An operator's console for an industrial furnace stands on the workshop floor. It has a plinth, a desk top and a front door. Still missing is the body that closes the back and both sides. Heights are from the floor.

- The plinth's top is at 70 mm. It is 808 mm wide, and its edges are rounded over the outer 4 mm.
- The desk top's underside is at 958 mm. Top, screen and keyboard weigh 18 kg.
- Two door posts, 30 mm square, stand inside the front corners. Their outer faces are 796 mm apart, and their front faces lie 580 mm in front of the back's outside.
- Cables come in through the back near the floor, in a rubber grommet for a 25 mm hole in 2 mm sheet. Its middle is at 150 mm, and 190 mm to the right of centre as seen from the door.
- Three consoles a year.

Back and sides are one sheet, folded twice into a U. Three separate panels would need two long welds at the rear corners, which would warp thin sheet and have to be ground before painting. The folds also let the body stand upright by itself while plinth, posts and top are added.

The sheet is 2 mm thick, as the grommet requires. The U is 800 mm wide, so it fits closely round the door posts and stands on the flat of the plinth, just inside its rounded edges. The sides are 580 mm deep and end flush with the posts. At 888 mm high it fills the space from plinth to desk top, whose 18 kg is a slight load for three upright walls.

The 25 mm cable hole sits 80 mm above the lower edge and is cut with the blank.

DC01 is cold-rolled steel: it folds without cracking and has a smooth face for paint. Laser and press brake need no tooling of their own for three pieces a year.

CAD program (CadQuery, mm):

```python
"""Console shell. z = 0 is its lower edge, on the plinth's top, 70 above the floor; the door is toward -y.

CONSOLE_X, CONSOLE_Y and the first value of GROMMET_AT are counted from the furnace's axis, the second from the floor.
"""

import cadquery as cq

SHEET_T = 2
CONSOLE_X = (2100, 2680)
CONSOLE_Y = (-3290, -2490)
CONSOLE_PLINTH_H = 70
CONSOLE_TOP = 960
CONSOLE_D, CONSOLE_W = CONSOLE_X[1] - CONSOLE_X[0], CONSOLE_Y[1] - CONSOLE_Y[0]
CONSOLE_H = CONSOLE_TOP - SHEET_T - CONSOLE_PLINTH_H
GROMMET_D = 25
GROMMET_AT = (-2700, 150)


def channel(w, h, t, length):
    """A folded U along z from 0: its back on y = 0, its flanges toward -y, bent at one thickness."""
    inside = (
        cq.Workplane("XY", origin=(0, -h, 0))
        .box(w - 2 * t, h - t, length, centered=(True, False, False))
        .edges("|Z and >Y")
        .fillet(t)
    )
    return (
        cq.Workplane("XY", origin=(0, -h, 0))
        .box(w, h, length, centered=(True, False, False))
        .edges("|Z and >Y")
        .fillet(2 * t)
        .cut(inside)
    )


CONSOLE_MIDDLE = (sum(CONSOLE_X) / 2, sum(CONSOLE_Y) / 2)

grommet_hole = (
    cq.Workplane("XZ", origin=(GROMMET_AT[0] - CONSOLE_MIDDLE[1], 0, GROMMET_AT[1] - CONSOLE_PLINTH_H))
    .circle(GROMMET_D / 2)
    .extrude(2 * SHEET_T, both=True)
)

result = channel(CONSOLE_W, CONSOLE_D, SHEET_T, CONSOLE_H).cut(grommet_hole)
```
